This is the floor of a folding quadcopter's electronics bay; with a top plate 21.5 mm above, it joins four arms, each bending its hinge with 11.6 N m. From the craft's centre (x across, y aft, mm, mirrored in x), 3.97 mm hinge pins pass at (44, -90) and (53.5, 90), and M3 screws at (38.5, -98.8), (35.3, -91.5), (45, 99), (36, 93), (30, -68), (30, 60) and (39, 78.5). M3 also holds a controller on a central 30.5 square, a transmitter on a 20 square about (0, 92), and, unmirrored, a socket at (18.5, 70.5) and (-12.5, 70.5). Panel tabs 8 long enter at (34.6, ±18), (34.6, ±60) and, crosswise, (22, 107), all 2 thick, and at (10.25, -95.5), 1.5 thick. Clinch nuts for a 5 kg load need 5.4 mm holes at (19, ±80). The controller sheds its heat here; 500 a year.

The plate has to carry hinge forces in its own plane and spread heat, so I use 1.5 mm 6061-T6 sheet. Each hinge's bending becomes a pair of forces in the two plates: 11.6 N m / 21.5 mm = 540 N.

Everything is a hole or slot through flat sheet, so a laser cuts the shape and needs no tool of its own at 500 a year. It holds only about 0.1 mm, too coarse for the pins and the clinch nuts, so it cuts those holes 0.3 mm small and they are reamed: the pin holes to 4.0 mm H7, for 0.03 mm of play on the pins, and the nuts' holes to 5.4 mm, +0.08/0. The M3 holes are 3.2, as cut.

The outline follows the loads. Ears of 7.5 and 8 mm radius surround the pins and leave at least 5.5 mm of metal between each pin hole and the edge. Between them the plate narrows to 74 mm, just outside the side panels, with hollows of 6 and 4 mm radius where it widens again.

The tab slots have 0.3 mm of play across the thickness. Those of the side panels leave only 1.25 mm of metal to the edge at the waist, which is the plate's thinnest land.

The part in CadQuery (millimetres):

```python
"""Bottom plate."""

import math
import cadquery as cq


def cos(a):
    return math.cos(math.radians(a))


def sin(a):
    return math.sin(math.radians(a))


def polar(r, a, about=(0, 0)):
    return (about[0] + r * cos(a), about[1] + r * sin(a))


PLATE_T = 1.5
FRONT_PIVOT_X, REAR_PIVOT_X, PIVOT_Y = 44, 53.5, 90
M3_CLEAR = 3.2
NOSE_Y, NOSE_X, TAIL_Y, TAIL_X = -103, 41, 110, 45
WAIST_X, WAIST_FRONT_Y, WAIST_REAR_Y = 37, -78, 67
FRONT_EAR_R, REAR_EAR_R = 7.5, 8
STANDOFFS = [(30, -68), (30, 60), (39, 78.5)]  # on each side
TAB_L = 8
TAB_PLAY = 0.3
PANEL_T = 2
PANEL_X = 35.6
PANEL_TABS = [-60, -18, 18, 60]
TAIL_PANEL_Y = 106
TAIL_TABS = [-22, 22]
PAYLOAD_X, PAYLOAD_Y, CLINCH_HOLE = 19, 80, 5.4  # four M4 for a load, inside the lanes of the motor leads
PIVOT_D = 4
FRONT_BRACKET_SCREWS, REAR_BRACKET_SCREWS = [(-5.5, 8.8), (-8.7, 1.5)], [(-8.5, 9), (-17.5, 3)]
XT90_X = 3
XT90_Y = 70.5
XT90_SCREWS = 31
CAMERA_Y = -100
BEZEL_W = 19
CHEEK_TAB_Y = 4.5
STACK = 30.5
VTX_Y = 92
VTX_HOLES = 20


def belt(discs):
    """The wire of a belt that runs anticlockwise round discs (x, y, r); r < 0 is a hollow, r = 0 a corner."""
    runs = []
    for (x0, y0, r0), (x1, y1, r1) in zip(discs, discs[1:] + discs[:1]):
        way = math.degrees(math.atan2(y1 - y0, x1 - x0) - math.asin((r1 - r0) / math.hypot(x1 - x0, y1 - y0)))
        runs.append((polar(r0, way - 90, (x0, y0)), polar(r1, way - 90, (x1, y1)), way))
    wire = cq.Workplane("XY").moveTo(*runs[-1][1])
    for (x, y, r), (_, _, before), (leaves, ends, after) in zip(discs, runs[-1:] + runs, runs):
        turn = (after - before) % 360 - 360 * (r < 0)
        if r:
            wire = wire.threePointArc(polar(r, before + turn / 2 - 90, (x, y)), leaves)
        wire = wire.lineTo(*ends)
    return wire.close()


def both_sides(half):
    """The left half of an outline, and its mirror image."""
    return half + [(-x, y, r) for x, y, r in half[::-1]]


def pairs(points):
    return [(side * x, y) for x, y in points for side in (1, -1)]


BRACKET_SCREWS = pairs([(FRONT_PIVOT_X + a, -PIVOT_Y - b) for a, b in FRONT_BRACKET_SCREWS] + [(REAR_PIVOT_X + a, PIVOT_Y + b) for a, b in REAR_BRACKET_SCREWS])
PIVOTS = pairs([(FRONT_PIVOT_X, -PIVOT_Y), (REAR_PIVOT_X, PIVOT_Y)])
FRAME_SCREWS = BRACKET_SCREWS + pairs(STANDOFFS)
STACK_SCREWS = pairs([(STACK / 2, -STACK / 2), (STACK / 2, STACK / 2)])
VTX_SCREWS = pairs([(VTX_HOLES / 2, VTX_Y - VTX_HOLES / 2), (VTX_HOLES / 2, VTX_Y + VTX_HOLES / 2)])
PAYLOAD_NUTS = pairs([(PAYLOAD_X, -PAYLOAD_Y), (PAYLOAD_X, PAYLOAD_Y)])
PLUG_SCREWS = [(XT90_X + side * XT90_SCREWS / 2, XT90_Y) for side in (1, -1)]
CHEEK_X = BEZEL_W / 2 + PLATE_T / 2


def plate_blank():
    """What both plates share: the outline, the hinge and standoff holes, and the slots for the tabs."""
    return (
        belt(both_sides([(NOSE_X - 2, NOSE_Y + 2, 2), (FRONT_PIVOT_X, -PIVOT_Y, FRONT_EAR_R), (WAIST_X + 6, WAIST_FRONT_Y + 2, -6),
                         (WAIST_X + 4, WAIST_REAR_Y - 2, -4), (REAR_PIVOT_X, PIVOT_Y, REAR_EAR_R), (TAIL_X - 3, TAIL_Y - 5, 5)]))
        .extrude(PLATE_T)
        .pushPoints(PIVOTS)
        .circle(PIVOT_D / 2)
        .cutBlind(PLATE_T)
        .pushPoints(FRAME_SCREWS)
        .circle(M3_CLEAR / 2)
        .cutBlind(PLATE_T)
        .pushPoints(pairs([(PANEL_X - PANEL_T / 2, y) for y in PANEL_TABS]))
        .rect(PANEL_T + TAB_PLAY, TAB_L + 2 * TAB_PLAY)
        .cutBlind(PLATE_T)
        .pushPoints([(x, TAIL_PANEL_Y + PANEL_T / 2) for x in TAIL_TABS])
        .rect(TAB_L + 2 * TAB_PLAY, PANEL_T + TAB_PLAY)
        .cutBlind(PLATE_T)
        .pushPoints(pairs([(CHEEK_X, CAMERA_Y + CHEEK_TAB_Y)]))
        .rect(PLATE_T + TAB_PLAY, TAB_L + TAB_PLAY)
        .cutBlind(PLATE_T)
    )


plate = (
    plate_blank()
    .pushPoints(STACK_SCREWS + VTX_SCREWS + PLUG_SCREWS)  # 30.5 and 20 mm board patterns, and the XT90's posts
    .circle(M3_CLEAR / 2)
    .cutBlind(PLATE_T)
    .pushPoints(PAYLOAD_NUTS)
    .circle(CLINCH_HOLE / 2)
    .cutBlind(PLATE_T)
)

result = plate
```
